Needed: a cover for the lower part of an exoskeleton's knee housing, on its outer side. All positions are from the knee axis, x forward, y up.

- The housing's side is flat, with a 39 mm outer radius about the axis and edges rounded by 4 mm. Its rear edge leaves the circle at 160°, runs up and forward along the tangent to about (−26, 43), and then straight up. Its front edge leaves the circle at −22° and runs up and forward along the tangent.
- Another cover of 1.5 mm lies above. Its lower edge runs just above a line through (0, 37) that falls 22° toward the front. The two should look like one skin with a fine joint.
- M3 threads at (−23.5, 20.5), (0, −31) and (29, 11), right through the housing's 4 mm wall. A rope drum turns behind it, so no screw may stand out inside.
- A small self-adhesive cable clip must stick at (0, 22).
- Knocks against chairs and door frames are usual.
- The same part goes on left and right knees, 200 a year.

To look like one skin with the cover above, it has to be just as thick, so I take 1.5 mm sheet. Phenolic laminate stands the knocks, gives the clip's adhesive a smooth face, and is routed to shape without a tool.

The edge keeps 4 mm inside the housing's outline, where the flat ends, so the round part has a radius of 35 mm. The top is cut along the 22° line and set 0.3 mm below it, which leaves a fine joint and lets the cap come off without touching its neighbour.

Three 3.4 mm holes spread round the axis hold it flat. The lowest lies 4 mm from the edge, so 2.3 mm of laminate remains outside the hole. M3 × 5 button screws reach 3.5 mm into the 4 mm wall and end 0.5 mm short of its inner face, clear of the drum. As a flat sheet with plain holes it fits either knee.

CAD program (FreeCAD, mm):

```python
"""Knee cap."""

import math
import FreeCAD as App
import Part
from FreeCAD import Vector

CLEAR = {2.5: 2.9, 3: 3.4, 4: 4.5, 5: 5.5, 6: 6.6}
JOINT_R = 39
SKIN_T = 1.5
EDGE_R = 4


def polar(r, angle, about=(0, 0)):
    return about[0] + r * math.cos(math.radians(angle)), about[1] + r * math.sin(math.radians(angle))


KNEE_TANGENTS = (160, 338)
KNEE_CAP_SCREWS = [(-23.5, 20.5), (0, -31), (29, 11)]


def flat_piece(face, t, *drillings):
    """A plate with through holes, given as (diameter, spots)."""
    piece = face.extrude(Vector(0, 0, t))
    for d, spots in drillings:
        for x, y in spots:
            piece = piece.cut(Part.makeCylinder(d / 2, t + 2, Vector(x, y, -1)))
    return piece


def knee_skin():
    """The knee's side, below the seam between its cover and its cap; its walls run along the ropes."""
    r, (rear, front) = JOINT_R - EDGE_R, KNEE_TANGENTS
    wall = EDGE_R - 26  # x of the back of the sleeve
    bend = 20  # radius between the back of the sleeve and the rear wall

    # round the joint
    start = Vector(*polar(r, rear), 0)
    bottom = Vector(*polar(r, (rear + front) / 2), 0)
    end = Vector(*polar(r, front), 0)

    # the seam is square to the front wall
    seam = 37 * math.cos(math.radians(22)) - 0.3
    nx, ny = polar(1, front + 90)
    seam_front = end + Vector(nx, ny, 0) * seam
    seam_rear = Vector(wall, (seam - wall * nx) / ny, 0)

    # the hollow bend at the rear
    corner_y = start.y + (wall - start.x) * math.tan(math.radians(rear - 90))
    turn = 180 - rear
    centre = (wall - bend, corner_y + bend * math.tan(math.radians(turn / 2)))
    bend_top = Vector(*polar(bend, 0, centre), 0)
    bend_middle = Vector(*polar(bend, -turn / 2, centre), 0)
    bend_foot = Vector(*polar(bend, -turn, centre), 0)

    edges = [
        Part.Arc(start, bottom, end).toShape(),
        Part.LineSegment(end, seam_front).toShape(),
        Part.LineSegment(seam_front, seam_rear).toShape(),
        Part.LineSegment(seam_rear, bend_top).toShape(),
        Part.Arc(bend_top, bend_middle, bend_foot).toShape(),
        Part.LineSegment(bend_foot, start).toShape(),
    ]
    return Part.Face(Part.Wire(edges))


result = flat_piece(knee_skin(), SKIN_T, (CLEAR[3], KNEE_CAP_SCREWS))
Part.show(result)
```
